- Two folding handles lift an outdoor electronics box, and each turns in two of these posts. At 50,000 boxes a year that makes 200,000 posts.
- Handle: 8 mm round rod bent to a U, legs 100 mm apart. Each leg has a 3.2 mm cross hole for its pivot pin, 3.5 mm from the end, and the end is chamfered 2 mm all round. The grip's centre line is 29.5 mm from the pivots.
- Motion: from flat against the wall to square with it. The post must stop the handle at both ends.
- Load: one handle may lift the whole 33.6 kg, 330 N, along the wall and parallel to the pivot pins.
- Wall: 2 mm sheet with a 6.6 mm hole, backed by a 3 mm plate with a 7 mm hole. No water may pass (IP65).
- Room: with the handle out, nothing may stand more than 44 mm off the wall.

The post is turned from 16 mm bar of 304, which stands the weather unpainted. At 200,000 a year cold heading would tempt, but the head holds 2,500 mm³: 114 mm of the 5.3 mm wire on which an M6 thread is rolled, over 20 diameters, where a few blows gather about 5. From 10 mm wire the stud would have to lose 72% of its section, too much for cold 304. The lathe cuts the head and the seal groove, and the thread is rolled. Then the slot is milled and the pin hole drilled.

The slot is 8.6 mm wide, so the 8 mm rod turns freely. Its floor stops the folded handle and its round end stops the raised one.

The pivot sits 7.5 mm off the wall. Raised, the handle then reaches 7.5 + 29.5 + 4 = 41 mm, inside the 44 allowed. At worst one post takes all 330 N at its slot's mouth, 13 mm off the wall and 24 mm short of the grip's centre line, and pries over its 8 mm radius: its stud sees 330 × (13 / 8 + 24 / 100) = 615 N, 31 MPa.

The stud is 15 mm long: 5 mm passes the wall and its plate, and 10 mm is left for washer and locknut. Under the head, a groove 1.15 mm deep squeezes a 1.5 mm O-ring by 23% and seals the hole.

The model, in build123d:

```python
"""Handle post. The slot's floor stops the folded handle, its round end the raised one."""

from build123d import *

POST_D, POST_H, POST_R, POST_SLOT, PIVOT_H = 16, 13, 1.5, 8.6, 7.5
PIVOT_D = 3
POST_THREAD = 6
POST_STUD = 15
POST_GROOVE = (4.1, 6.1, 0, 1.15)
UP, DOWN = (Align.CENTER, Align.CENTER, Align.MIN), (Align.CENTER, Align.CENTER, Align.MAX)


def panel(span, radius=0, mode=Mode.ADD):
    left, right, bottom, top = span
    with Locations(((left + right) / 2, (bottom + top) / 2)):
        if radius:
            RectangleRounded(right - left, top - bottom, radius, mode=mode)
        else:
            Rectangle(right - left, top - bottom, mode=mode)


with BuildPart() as post:
    Cylinder(POST_D / 2, POST_H, align=UP)
    fillet(post.edges().sort_by(Axis.Z)[-1], POST_R)
    Cylinder(POST_THREAD / 2, POST_STUD, align=DOWN)
    chamfer(post.edges().sort_by(Axis.Z)[0], 0.6)
    with BuildSketch(Plane.XZ):
        panel(POST_GROOVE)
    revolve(axis=Axis.Z, mode=Mode.SUBTRACT)
    with BuildSketch(Plane.XY.offset(PIVOT_H - POST_SLOT / 2)), Locations((-POST_D / 2, 0)):
        SlotCenterToCenter(POST_D, POST_SLOT)
    extrude(amount=POST_H, mode=Mode.SUBTRACT)
    with Locations((0, 0, PIVOT_H)):
        Cylinder(PIVOT_D / 2, 2 * POST_D, rotation=(90, 0, 0), mode=Mode.SUBTRACT)

result = post.part
```
